- What it does: covers a camping pot while water boils, and carries a soft tab by which it is lifted.
- Datum: the pot's axis and the plane of its brim.
- Pot: the mouth has a 102.8 mm bore. Inside it, a ledge starts 3.7 mm below the brim and slopes inward and down at 10 degrees to a 95.2 mm bore. The lid rests there by its weight and centres itself with 0.5 to 1 mm of play on diameter, at any angle of turn.
- Tab: a soft blade, 12 x 3 mm with 0.8 mm corner radii, pushed up through the lid at its centre. A foot, 16 x 7 mm and 1.5 mm deep, stays below and a small collar above. Both need a flat face.
- Gas canisters packed in the pot reach to 4.6 mm below the brim.
- Steam must escape without building up pressure.
- Load: 15 N upward on the tab.
- Boiling water, acid food, bare fingers; no coating.
- At most 25 g; 30,000 a year.

Low mass without a coating points to titanium sheet. At 0.38 mm the lid weighs about 20 g. It is an inverted shallow pan, made in one draw and then pierced, trimmed and curled.

Its skirt is 97.5 mm across and ends in an outward curl 2.6 mm thick, which brings it to 101.9 mm. That leaves 0.86 mm of play in the mouth. The round curl rests on the sloping ledge at any angle of turn, and rolling it through 315 degrees puts the cut edge against the skirt.

Nothing seals. The lid's 0.2 N over 78 cm² lifts at about 26 Pa, so steam passes the curl and no vent is needed.

A recess in the top, 45 mm across and 1.7 mm deep, stiffens the sheet and gives the tab a flat floor. The slot is 12.2 x 3.2 mm, 0.1 mm a side over the blade.

CAD program (CadQuery, mm):

```python
"""Lid. Shallow pressing that stands on its rolled edge, with a slot for the tab in its recess.

The origin lies on the pot's axis, level with the underside of the rolled edge: 4 mm below the pot's brim when the lid is on. Z points up.
"""

import math

import cadquery as cq

SHEET = 0.38  # pot and lid
CURL_D = 2.6  # rolled edges of pot and lid
CURL_ANGLE = 315  # rolled shut: the cut edge lies against the wall
LID_D = 97.5
LID_H = 9.6
LID_EDGE_R = 2
RECESS_D = 45
RECESS_FLOOR_D = 39
RECESS_DEPTH = 1.7
RECESS_R = 2
SLOT_PLAY = 0.1  # a side, round the tab's blade
TAB_W = 12
TAB_T = 3
TAB_EDGE_R = 0.8
SLOT_L, SLOT_W, SLOT_R = TAB_W + 2 * SLOT_PLAY, TAB_T + 2 * SLOT_PLAY, TAB_EDGE_R + SLOT_PLAY
RECESS_Z = LID_H - RECESS_DEPTH

lid_r = LID_D / 2
recess_r = RECESS_D / 2
floor_r = RECESS_FLOOR_D / 2

# Sloping wall of the recess: its angle, the length its bends take up, and the sheet's thickness across it
slope = math.atan2(RECESS_DEPTH, recess_r - floor_r)
bend = RECESS_R * math.tan(slope / 2)
bend_x, bend_z = bend * math.cos(slope), bend * math.sin(slope)
sheet_x, sheet_z = SHEET * math.sin(slope), SHEET * math.cos(slope)


def curl_point(radius, angle):
    """Point on the rolled edge, at an angle from where the roll leaves the wall."""
    a = math.radians(180 + angle)
    return (
        lid_r - SHEET + CURL_D / 2 + radius * math.cos(a),
        CURL_D / 2 + radius * math.sin(a),
    )


# Half section of the pressing. Its edge points down and rolls outward.
section = (
    cq.Workplane("XZ")
    # outside line
    .moveTo(0, RECESS_Z)
    .lineTo(floor_r - bend, RECESS_Z)
    .tangentArcPoint((floor_r + bend_x, RECESS_Z + bend_z), relative=False)
    .lineTo(recess_r - bend_x, LID_H - bend_z)
    .tangentArcPoint((recess_r + bend, LID_H), relative=False)
    .lineTo(lid_r - LID_EDGE_R, LID_H)
    .tangentArcPoint((lid_r, LID_H - LID_EDGE_R), relative=False)
    .lineTo(lid_r, CURL_D / 2)
    # rolled edge
    .threePointArc(
        curl_point(CURL_D / 2 - SHEET, CURL_ANGLE / 2),
        curl_point(CURL_D / 2 - SHEET, CURL_ANGLE),
    )
    .lineTo(*curl_point(CURL_D / 2, CURL_ANGLE))
    .threePointArc(curl_point(CURL_D / 2, CURL_ANGLE / 2), (lid_r - SHEET, CURL_D / 2))
    # inside line
    .lineTo(lid_r - SHEET, LID_H - LID_EDGE_R)
    .tangentArcPoint((lid_r - LID_EDGE_R, LID_H - SHEET), relative=False)
    .lineTo(recess_r + bend, LID_H - SHEET)
    .tangentArcPoint((recess_r - bend_x + sheet_x, LID_H - bend_z - sheet_z), relative=False)
    .lineTo(floor_r + bend_x + sheet_x, RECESS_Z + bend_z - sheet_z)
    .tangentArcPoint((floor_r - bend, RECESS_Z - SHEET), relative=False)
    .lineTo(0, RECESS_Z - SHEET)
    .close()
)
lid = section.revolve(360, (0, 0, 0), (0, 1, 0))

slot = (
    cq.Workplane("XY", origin=(0, 0, RECESS_Z - 2 * SHEET))
    .placeSketch(cq.Sketch().rect(SLOT_L, SLOT_W).vertices().fillet(SLOT_R))
    .extrude(3 * SHEET)
)

result = lid.cut(slot)
```
